- Part: the lead's exit from a small servo case. It seals out dust, grips the lead and keeps a circuit board from rattling.
- Datum: outer face of the case wall, and the centre of the notch in it.
- Wall: aluminium, 0.8 mm thick, notch 3.0 wide × 5.2 mm high. The case splits across the notch 2.1 mm above centre, so the part is trapped as the case closes. At the split, a 0.3 mm lead-in on each side widens the notch to 3.6 mm.
- Lead: three cores of 1.15 mm, one above the other, soldered to the board.
- Board: upright, front face 2.9 mm inside the datum; it needs a light push inward against its supports.
- Use: dry tracks, fine dust, lead tugged and bent by steering.
- 2,000 a year.

Sealing, gripping and pressing all call for something soft, so one NBR moulding does the three jobs.

Its neck is 3.3 × 5.5 mm, and the notch squeezes it by 0.15 mm on every side, except in the lead-ins at the split. That closes the gap to dust and tightens the neck on the lead. In the lead-ins up to 0.15 mm stays free on each side of the neck; there the inner flange keeps the dust out, as it reaches 0.3 mm past them and the spout's push against the board holds it to the wall. Flanges of 4.2 × 6.4 mm, 1.0 mm thick outside and 0.8 mm inside, stop it from being pulled through. The outer edge is rounded 0.4 mm.

The slot is 1.05 × 3.35 mm, 0.1 mm under the lead each way, so the rubber is already stretched on the cores before they are bonded in.

A spout 2.0 mm wide continues inward to 3.1 mm from the datum. The board stands at 2.9 mm, so the spout is compressed by 0.2 mm and holds the board against its supports. It also guides the cores right up to the board.

CAD program (build123d, mm):

```python
"""Grommet. z points out of the case, from the outside of its wall; y is up."""

from build123d import *

FRONT = -12.4
WALL = 0.8
CONTROL_T = 1.0
CONTROL_BACK = -8.5
GROMMET_W = 4.2
GROMMET_H = 6.4
GROMMET_R = 1.0
GROMMET_T = 1.0
GROMMET_EDGE = 0.4
NOTCH_W, NOTCH_H, INNER_FLANGE_T, SQUEEZE = 3.0, 5.2, 0.8, 0.15  # the case squeezes the neck so much a side
SPOUT_W, SPOUT_SQUEEZE = 2.0, 0.2  # a spout carries the lead up to the control board, and presses on it
LEAD_SLOT_W, LEAD_SLOT_H = 1.05, 3.35  # under the size of the lead, which is bonded in, and which the squeezed neck grips


def level(z):
    return Plane.XY.offset(z)


reach = CONTROL_BACK - CONTROL_T + SPOUT_SQUEEZE - FRONT
with BuildPart() as grommet:
    with BuildSketch():
        RectangleRounded(GROMMET_W, GROMMET_H, GROMMET_R)
    extrude(amount=GROMMET_T)
    fillet(grommet.edges().group_by(Axis.Z)[-1], GROMMET_EDGE)
    with BuildSketch():
        RectangleRounded(NOTCH_W + 2 * SQUEEZE, NOTCH_H + 2 * SQUEEZE, 0.3)
    extrude(amount=-WALL)
    with BuildSketch(level(-WALL)):
        RectangleRounded(GROMMET_W, GROMMET_H, GROMMET_R)
    extrude(amount=-INNER_FLANGE_T)
    with BuildSketch(level(-WALL)):
        RectangleRounded(SPOUT_W, NOTCH_H, 0.5)
    extrude(amount=WALL - reach)
    with BuildSketch():
        SlotOverall(LEAD_SLOT_H, LEAD_SLOT_W, rotation=90)
    extrude(amount=reach, both=True, mode=Mode.SUBTRACT)

result = grommet.part
```
